Under the steel deck of a sweeping robot, two linear actuators and one spring each need a fixed point to pull on. One anchor design serves all three.

- Datum: the axis of a 6 mm pin. The deck's underside lies 40.24 mm above it.
- The actuator's fork straddles the anchor. Its slot is 7.16 mm wide and its throat ends 15 mm from the pin axis.
- The actuator's gear housing begins 17 mm from the pin, along the actuator's axis, and rises 17 mm above that axis.
- One actuator swings about the pin within 6° of level. The other, and the spring, slope 15 to 17° down from it.
- Load: up to 750 N along the actuator, pulling only.
- Dry, dusty halls.
- 4,500 a year.

The pull lies within 17° of level and acts 40 mm below the deck, so the anchor is a short cantilever loaded in its own plane. A flat plate suits that. It is cut by laser from 4.76 mm mild steel, welded to the deck and powder-coated with it. The plate leaves 2.4 mm of play in the fork.

Round the 6.3 mm hole the eye is 22 mm wide with rounded corners. They reach about 12 mm from the pin and clear the throat at 15. The neck stays narrow until it is above the gear housing, then spreads to 52 mm at the deck for a longer weld.

The neck is the weakest section: 750 × 24 / (4.76 × 22² / 6) = 47 MPa, far below the steel's 235. The pin presses on its hole with 750 / (6 × 4.76) = 26 MPa.

CAD program (CadQuery, mm):

```python
"""Lift anchor."""

import cadquery as cq

PLATE = 4.76
LIFT_Z = 270
LIFT_PIN = 6
DECK_TOP = 315
DECK_Z = DECK_TOP - PLATE


def make_lift_anchor():
    """Its pin lies at the origin."""
    top = DECK_Z - LIFT_Z
    return (
        cq.Workplane("YZ")
        .polyline([(-11, -11), (11, -11), (11, 24), (26, top - 4), (26, top), (-26, top), (-26, top - 4), (-11, 24)])
        .close()
        .extrude(PLATE / 2, both=True)
        # neck corners, then the bottom corners
        .edges(cq.selectors.BoxSelector((-1, -12, 23), (1, 12, 25))).fillet(10)
        .edges("|X and <Z").fillet(8)
        .faces(">X").workplane(origin=(0, 0, 0))
        .hole(LIFT_PIN + 0.3)
    )


result = make_lift_anchor()
```
